- Closes a bay in the side of a press, and lets warm air out. There is one on each side.
- Datum: the bay's lower rear corner, y forward and z up. The bay is 979 mm long and 907 mm high, between two posts.
- Rails 38 mm high run along its bottom and top. The skin lies against their inner faces.
- Free opening: at least 100 cm².
- Behind it a steel crosshead moves up and down. Its nearest end is round, with a radius of 100 mm; its centre is 196 mm behind the skin's inner face, at y = -6 mm. At rest it spans z = 346 to 498 mm, and it drops 385 mm from there.
- Fingers must not reach it: ISO 13857 asks for 120 mm behind slots of 12 to 20 mm, and far more behind wider ones.
- 24 a year.

The skin carries nothing, so it is flat sheet steel of 1.9 mm, laser cut and welded to both rails. It is 977 mm long, with 1 mm left at each post, and 883 mm high, so it laps each rail by 26 mm. Having no bends, the same piece serves both sides.

Nine upright slots of 11 x 112 mm, 45.5 mm apart, let the air out. With their round ends they open about 109 cm² together.

The slots stand at z = 334 to 446 mm, level with the resting crosshead, so the distance counts. From the rearmost slot's edge to the crosshead is √(196² + 79²) - 100 = 111 mm, and for slots of 10 to 12 mm the standard asks for 100 mm. Six slots of 16 mm, each with a round foot of 24 mm, would open about as much. But they would leave only √(196² + 73²) - 100 = 109 mm, which misses the 120 mm asked for behind 16 mm, and the round foot would make each count as a wider one. So the slots are narrow and plain.

The model, in OpenSCAD:

```openscad
// Vent skin. Drawn in the press's coordinates: the bay's lower rear corner is at y = -693.6, z = 183.6, and x = 0 is the middle of the sheet.

$fn = 96;

COVER_T = 1.9;
T102 = 101.6;
PRESS_FRONT = 450;
RIM = 88.9;
RIM_PROUD = 12;
DECK_TOP = 1180;
CHANNEL_Z = [82, 82 + T102];
BED_POST_L = 152.4;
FACE_FRONT = PRESS_FRONT - RIM_PROUD;
BAY_Z = [CHANNEL_Z[1], DECK_TOP - RIM];
BED_POST_Y = [-846, FACE_FRONT - BED_POST_L];
VENT_Y = -615;
VENT_PITCH = 45.5;
VENTS = 9;
VENT_Z = [518, 630];
VENT_W = 11;  // over 12 wide, a slot would let fingers reach the crosshead
VENT_R = 5;

// A rectangle from corner (u[0], v[0]) to corner (u[1], v[1])
module oblong(u, v) {
    translate([u[0], v[0]])
        square([u[1] - u[0], v[1] - v[0]]);
}

module vent() {
    offset(r = VENT_R)
        offset(delta = -VENT_R)
            oblong([-VENT_W / 2, VENT_W / 2], VENT_Z);
}

// The sheet's profile is drawn on y and z, and extruded along x
rotate([90, 0, 90])
    linear_extrude(height = COVER_T, center = true)
        difference() {
            oblong([BED_POST_Y[0] + BED_POST_L + 1, BED_POST_Y[1] - 1],
                   [BAY_Z[0] + 12, BAY_Z[1] - 12]);
            for (k = [0 : VENTS - 1])
                translate([VENT_Y + k * VENT_PITCH, 0])
                    vent();
        }
```
